Second reduction in a miniature servo: take the drive from a small pinion low down and hand it to a wheel high up, with 0.06 N m at stall and about 1,540 rpm.

The gear spins on a fixed Ø1.1 pin. The pin's foot stands in a Ø3.4 post that fills the axis up to z 1.5, with a 0.1 shim on it. Here z = 0 is the gear's lower face; the upper shim's underside is at z 5.2. Both mates are 4.5 mm away on a common axis, with 20° stub teeth:

- driver: 14 teeth, module 0.15, shift +0.6, z −0.15 to 0.95, backlash 0.02
- driven: 27 teeth, module 0.25, shift −0.4, z 3.65 to 5.15, backlash 0.01

Between z 0.95 and 3.65 another pinion on the mates' axis leaves a radius of 2.73 free. It runs greased, from −20 to 65 °C. Hobbing here starts at module 0.3. Yearly need: 5,000.

The post stands where the wheel's hub would be, so the gear becomes a hat. A wheel of 46 teeth forms the brim, 0.8 thick. A crown 5 across, bored 3.8, clears the post by 0.2 and the neighbouring pinion by 0.23. A 9-tooth pinion rises from the top of the hat to z 5.15, which leaves 0.05 of end play.

Both sets of teeth are finer than our hobs, so I mould the gear in 8620 powder, the like of 16MnCr5, and case harden it. Every step draws along the axis.

The gear rests on the lower shim with the hat's ceiling, at z 1.6. From there a 1.105 bore runs 3.55 along the pin, over three diameters, which limits tilt. It is broached before hardening and matched to its pin. The pinion is shifted out by 0.4 modules, leaving a rim of 0.38 between tooth roots and bore. At stall the wheel's teeth carry 0.06 / 0.00345 = 17 N.

The part in CadQuery (millimetres):

```python
"""Gear 2."""

import math
import cadquery as cq

FINE_LEAD_IN = 0.1  # where a wall or seat can spare no more, and the mating piece brings the rest
PRESSURE_ANGLE, ADDENDUM = 20, 0.9  # the addendum in modules
PINION_FLANK, WHEEL_FLANK = 0.85, 0.7  # how deep the involute runs, in modules: a wheel's tips clear its pinion's root arcs

WHEEL_2 = dict(module=0.15, count=46, shift=-0.6, backlash=0.02, flank_depth=WHEEL_FLANK)
PINION_2 = dict(module=0.25, count=9, shift=0.4, backlash=0.01, flank_depth=PINION_FLANK)
SHORT_PIN_D, SHIM_T = 1.1, 0.1
BORE_PLAY = 0.005
ROOM_H = 6
END_PLAY = 0.05  # set by the choice of shims
BRIDGE_H = 2.2
GEAR_2_Z, WHEEL_2_W, HAT_D, HAT_BORE, HAT_T = 0.7, 0.8, 5, 3.8, 0.7
GEAR_2_H = ROOM_H - END_PLAY - SHIM_T - GEAR_2_Z
HAT_DEPTH = BRIDGE_H + SHIM_T - GEAR_2_Z


def polar(r, angle):
    return r * math.cos(angle), r * math.sin(angle)


def tooth_outline(module, count, shift, backlash, flank_depth):
    """A spur gear with one tooth on +x. Each root is one arc, tangent to both its flanks."""
    alpha, pitch_r, step = math.radians(PRESSURE_ANGLE), module * count / 2, 2 * math.pi / count
    base_r = pitch_r * math.cos(alpha)
    tip_r = pitch_r + module * (ADDENDUM + shift)
    thickness = module * (math.pi / 2 + 2 * shift * math.tan(alpha)) - backlash / 2
    base_half = thickness / (2 * pitch_r) + math.tan(alpha) - alpha
    foot, tip = [math.sqrt(max((r / base_r) ** 2 - 1, 0)) for r in (pitch_r + module * (shift - flank_depth), tip_r)]
    arcs = 2 if count < 40 else 1
    rolls = [foot + (tip - foot) * k / (2 * arcs) for k in range(2 * arcs + 1)]
    flank = [(base_r * math.hypot(1, roll), base_half - roll + math.atan(roll)) for roll in rolls]
    foot_r, foot_half = flank[0]
    along, across = polar(foot_r, step / 2 - foot_half)
    slope = step / 2 - base_half + foot
    root_r = along - across * (1 - math.sin(slope)) / math.cos(slope)

    # every second point is the middle of an arc
    points = []
    for k in range(count):
        at = k * step
        points += [polar(r, at - half) for r, half in flank]
        points.append(polar(tip_r, at))
        points += [polar(r, at + half) for r, half in reversed(flank)]
        points.append(polar(root_r, at + step / 2))

    outline = cq.Workplane("XY").moveTo(*points[0])
    for middle, end in zip(points[1::2], points[2::2] + points[:1]):
        outline = outline.threePointArc(middle, end)
    return outline.close()


# A bore with a lead-in, entered from the hat and running up through the pinion
bore_r = (SHORT_PIN_D + BORE_PLAY) / 2
bore = (
    cq.Workplane("XZ")
    .polyline([
        (0, HAT_DEPTH),
        (bore_r + FINE_LEAD_IN, HAT_DEPTH),
        (bore_r, HAT_DEPTH + FINE_LEAD_IN),
        (bore_r, HAT_DEPTH + GEAR_2_H),
        (0, HAT_DEPTH + GEAR_2_H),
    ])
    .close()
    .revolve(360, (0, 0, 0), (0, 1, 0))
)

result = (
    tooth_outline(**WHEEL_2).extrude(WHEEL_2_W)
    .union(cq.Workplane("XY").circle(HAT_D / 2).extrude(HAT_DEPTH + HAT_T))
    .union(tooth_outline(**PINION_2).extrude(GEAR_2_H))
    .cut(cq.Workplane("XY").circle(HAT_BORE / 2).extrude(HAT_DEPTH))
    .cut(bore)
)
```
